This part closes a valve actuator's worm chamber and steadies the output shaft. Origin: the output axis, level with the housing's posts; z is up.
- Posts: M4 threads at (−24.5, 13), (32.5, 9.5), (−24.5, −41); 4 mm dowels, 4 mm proud, at (−24.5, −32.5), (32.5, −10.5).
- Output bush: 23 mm outside, 10 mm long, above a 30 mm flange that seats at z = −14.2.
- A stalled drive pushes the bush sideways, toward −x, with 6.1 kN.
- Switch stack: starts at z = 5, on M3 studs at (−24, −20.4), (−1.8, −30.7).
- Heater: M2 screws at (−24.2, 4.7), (−11.8, −6.7).
- Wire clip: M4 at (32, −1), z = 6.
- Mains cores enter toward −x at y = −35.5, z = 14, and must turn toward −y, clear of the switches. Their M20 gland ends at x = 36.5.
- Chamber: x −30 to 38.5, y −47 to 19.2 at its mouth; the posts are milled level only within x −29.3 to 37.8, y −46.3 to 17.9.
- 6,000 a year.

So many seats at different heights suit a die casting, here in A380. The bush's seat and the dowel holes are cut in one set-up, because together they place the output shaft.

The 6.1 kN decides the section. The plate is 4 mm thick, and the boss that hangs from it to the bush's flange widens from 30 to 34 mm where it joins, so the side load spreads into the plate. If the two dowels took it all, each would bear 3,050 N along x. But the push runs 21.5 mm to one side of the point midway between them, and they stand 61.1 mm apart, so a couple of 6,100 x 21.5 / 61.1 = 2,150 N at each comes on top. At (32.5, −10.5) the two forces combine, at their angle, to 4,320 N, and that hole would bear 4,320 / (4 x 4) = 270 MPa. The three screws must help by friction, and a stall test has to show that they do.

Raised pads bring the switches and the clip to their heights and give their threads more depth. A 2 mm wall, rising to z = 23, curves round the cable's mouth and turns the cores toward −y. The gland's thread reaches down to the plate's top, so a notch 1 mm deep clears it.

The model, in FreeCAD:

```python
"""Deck. It closes the worm chamber, holds the output's upper bush, carries the switches, and walls them off from the fitter's cores.

Here z = 0 lies 7 mm below the posts' tops, on which the plate rests at DECK_Z."""

import math
import FreeCAD as App
import Part
from FreeCAD import Vector

PITCH = {2: 0.4, 2.5: 0.45, 3: 0.5, 4: 0.7, 6: 1, 8: 1.25, 16: 1.5, 20: 1.5}
CLEAR = {3: 3.4, 4: 4.5, 6: 6.6, 8: 9}
LEAD = 0.5  # lead-in chamfer
DRILL_POINT = 140
REAM_STOCK, REAM_SHORT = 0.2, 0.6
WORM_M = 1.25
WORM_D = 15
WHEEL_TEETH = 40
WHEEL_W = 12
WHEEL_R = WORM_M * WHEEL_TEETH / 2
WORM_CENTRES = WHEEL_R + WORM_D / 2
WORM = (-WORM_CENTRES, -15)
DOWEL_D = 4

ROOM_X = (-30, 38.5)
ROOM_Y = (-47, 35)
TUB_Y = 19.2
DECK_Z, DECK_T, DECK_FLARE, GLAND_ROOM = 7, 4, 2, 1  # plate and flared boss bear the stalled drive on a stop
DECK_SCREWS, DECK_DOWELS = [(-24.5, 13), (32.5, 9.5), (-24.5, -41)], [(-24.5, -32.5), (32.5, -10.5)]
POST_R = 4
GLAND_AT = (-35.5, 21)
GLAND_D = 20
GLAND_FACE = 44.5
GUIDE_AT, GUIDE_R, GUIDE_T, GUIDE_Z = (35, -39), 11.5, 2, 30  # a wall on the deck turns the cores from the gland toward -y
JOURNAL_BUSH_D = 23
JOURNAL_FLANGE_D = 30
JOURNAL_WALL = 1.5
END_PLAY = 0.3
WHEEL_Z = (WORM[1] - WHEEL_W / 2, WORM[1] + WHEEL_W / 2)
SWITCH_HOLES = [(-11.1, 5.15), (11.1, -5.15)]
SWITCH_AT = (-12.9, -25.5)
SWITCH_Z = 12
SWITCH_SCREWS = [(SWITCH_AT[0] + x, SWITCH_AT[1] + y) for x, y in SWITCH_HOLES]
HEATER_AT, HEATER_HOLES = (-18, -1), [(-6.2, 5.65), (6.2, -5.65)]
HEATER_SCREWS = [(HEATER_AT[0] + x, HEATER_AT[1] + y) for x, y in HEATER_HOLES]
HARNESS_CLIP, HARNESS_CLIP_Z = (21.5, -1), 13
P_CLIP_SCREW = 10.5
UP = Vector(0, 0, 1)
DOWN = Vector(0, 0, -1)


def slope(depth, angle):
    """How far a drafted side leans in over a depth."""
    return abs(depth) * math.tan(math.radians(angle))


def line(a, b):
    return Part.LineSegment(a, b).toShape()


def arc(a, b, c):
    return Part.Arc(a, b, c).toShape()


def panel(xs, ys, radius, z):
    """The outline of a rectangle with rounded corners."""
    (x0, x1), (y0, y1), r = xs, ys, radius
    k = r * (1 - math.sqrt(0.5))
    return Part.Wire([
        line(Vector(x0 + r, y0, z), Vector(x1 - r, y0, z)),
        arc(Vector(x1 - r, y0, z), Vector(x1 - k, y0 + k, z), Vector(x1, y0 + r, z)),
        line(Vector(x1, y0 + r, z), Vector(x1, y1 - r, z)),
        arc(Vector(x1, y1 - r, z), Vector(x1 - k, y1 - k, z), Vector(x1 - r, y1, z)),
        line(Vector(x1 - r, y1, z), Vector(x0 + r, y1, z)),
        arc(Vector(x0 + r, y1, z), Vector(x0 + k, y1 - k, z), Vector(x0, y1 - r, z)),
        line(Vector(x0, y1 - r, z), Vector(x0, y0 + r, z)),
        arc(Vector(x0, y0 + r, z), Vector(x0 + k, y0 + k, z), Vector(x0 + r, y0, z)),
    ])


def drafted_panel(xs, ys, radius, z, depth, angle):
    """A panel drawn out of the plane at z with draft; a negative depth goes behind the plane."""
    s = slope(depth, angle)
    far = panel((xs[0] + s, xs[1] - s), (ys[0] + s, ys[1] - s), radius - s, z + depth)
    return Part.makeLoft([panel(xs, ys, radius, z), far], True, True)


def drafted_disc(radius, centre, z, depth, angle):
    """A disc drawn out of the plane at z with draft; a negative depth goes behind the plane."""
    return Part.makeCone(radius, radius - slope(depth, angle), abs(depth), Vector(*centre, z), UP if depth > 0 else DOWN)


def drafted_web(a, b, half, z, depth, angle):
    """A straight web from a to b with drafted sides."""
    start, run = Vector(*a, z), Vector(b[0] - a[0], b[1] - a[1], 0)
    side = Vector(-run.y, run.x, 0).normalize()
    rise, far = Vector(0, 0, depth), half - slope(depth, angle)
    corners = [start - side * half, start + side * half, start + side * far + rise, start - side * far + rise]
    return Part.Face(Part.makePolygon(corners + corners[:1])).extrude(run)


def turned(*points):
    """A body of revolution from (radius, height) points."""
    outline = [Vector(r, 0, z) for r, z in points]
    return Part.Face(Part.makePolygon(outline + outline[:1])).revolve(Vector(0, 0, 0), UP, 360)


def bore(*steps, lead=LEAD, point=False):
    """What tools take out below z = 0: (diameter, depth) steps, a chamfer at the mouth, and the drill's point."""
    mouth = steps[0][0] / 2
    outline, top = [(0, 0), (mouth + lead, 0)] if lead else [(0, 0)], lead
    for d, depth in steps:
        outline += [(d / 2, -top), (d / 2, -depth)]
        top = depth
    return turned(*outline, (0, -top - point * steps[-1][0] / 2 / math.tan(math.radians(DRILL_POINT / 2))))


def tap_steps(d, depth):
    return (d, depth), (round(d - PITCH[d], 2), round(depth + 1.5 * PITCH[d] + 0.1, 1))


def ream_steps(d, depth):
    return (d, depth), (round(d - REAM_STOCK, 1), depth + REAM_SHORT)


def machined(holes):
    """The metal that a list of (kind, diameter, depth, way out, mouths) takes away."""
    tools = []
    for kind, d, depth, way, mouths in holes:
        drilled = {"tap": tap_steps, "ream": ream_steps}.get(kind)
        tool = bore(*(drilled(d, depth) if drilled else [(d, depth)]), lead={"ream": 0.3, "bore": LEAD}.get(kind, 0), point=bool(drilled))
        tools += [tool.transformed(App.Placement(Vector(*mouth), App.Rotation(UP, way)).toMatrix()) for mouth in mouths]
    return tools


DECK_BOSS_Z = WHEEL_Z[1] + END_PLAY + JOURNAL_WALL
CLIP_SCREW = (HARNESS_CLIP[0] + P_CLIP_SCREW, HARNESS_CLIP[1])


def guide_outline(half, z):
    """A quarter circle round the gland's mouth that runs on straight toward the chamber's end at -y."""
    (x, y), middle = GUIDE_AT, GUIDE_R + GUIDE_T / 2
    end = ROOM_Y[0] + 2.7
    inner, outer = middle - half, middle + half
    k = math.sqrt(0.5)
    return Part.Wire([
        arc(Vector(x, y + outer, z), Vector(x + half, y + middle, z), Vector(x, y + inner, z)),
        arc(Vector(x, y + inner, z), Vector(x - inner * k, y + inner * k, z), Vector(x - inner, y, z)),
        line(Vector(x - inner, y, z), Vector(x - inner, end, z)),
        arc(Vector(x - inner, end, z), Vector(x - middle, end - half, z), Vector(x - outer, end, z)),
        line(Vector(x - outer, end, z), Vector(x - outer, y, z)),
        arc(Vector(x - outer, y, z), Vector(x - outer * k, y + outer * k, z), Vector(x, y + outer, z)),
    ])


def deck_upper():
    top = DECK_Z + DECK_T
    plate = drafted_panel((ROOM_X[0] + 1.1, ROOM_X[1] - 1.1), (ROOM_Y[0] + 1.1, TUB_Y - 1.7), POST_R, DECK_Z, DECK_T, 2)
    bosses = [drafted_web(*SWITCH_SCREWS, 1.5, top, SWITCH_Z - top, 2)]
    for screw in SWITCH_SCREWS:
        bosses.append(drafted_disc(3.7, screw, top, SWITCH_Z - top, 2))
    bosses.append(drafted_disc(4.5, CLIP_SCREW, top, HARNESS_CLIP_Z - top, 2))
    root = GUIDE_T / 2 + slope(GUIDE_Z - top, 1)
    bosses.append(Part.makeLoft([guide_outline(root, top), guide_outline(GUIDE_T / 2, GUIDE_Z)], True, True))
    plate = plate.multiFuse(bosses).removeSplitter()

    notch = (GUIDE_AT[0], GLAND_FACE), (GLAND_AT[0] - GLAND_D / 4, GLAND_AT[0] + GLAND_D / 4), 1  # it clears the end of the gland's thread
    cores = [drafted_panel(*notch, top, -GLAND_ROOM, 3)]
    for screw in DECK_SCREWS:
        cores.append(drafted_disc(CLEAR[4] / 2 + 0.1, screw, top, -DECK_T, 2))
    cores.append(drafted_disc(JOURNAL_BUSH_D / 2 - 0.6, (0, 0), top, -DECK_T, 2))
    return plate.cut(cores)


def deck_lower():
    outer, inner = JOURNAL_FLANGE_D / 2, JOURNAL_BUSH_D / 2
    return turned((inner - 0.7, DECK_Z), (outer + DECK_FLARE, DECK_Z), (outer + 0.3, DECK_Z - 2 * DECK_FLARE), (outer, DECK_BOSS_Z), (inner - 0.3, DECK_BOSS_Z))


DECK_HOLES = [
    ("bore", JOURNAL_BUSH_D, DECK_Z + DECK_T - DECK_BOSS_Z + 1, DOWN, [(0, 0, DECK_BOSS_Z)]),
    ("ream", DOWEL_D, DECK_T + 1, DOWN, [(x, y, DECK_Z) for x, y in DECK_DOWELS]),
    ("tap", 3, SWITCH_Z - DECK_Z + 1.1, UP, [(x, y, SWITCH_Z) for x, y in SWITCH_SCREWS]),
    ("tap", 4, HARNESS_CLIP_Z - DECK_Z + 1.5, UP, [(*CLIP_SCREW, HARNESS_CLIP_Z)]),
    ("tap", 2, DECK_T + 1.2, UP, [(x, y, DECK_Z + DECK_T) for x, y in HEATER_SCREWS]),
]

deck = deck_upper().fuse(deck_lower()).removeSplitter()
deck = deck.cut(machined(DECK_HOLES)).removeSplitter()

result = deck
Part.show(result)
```
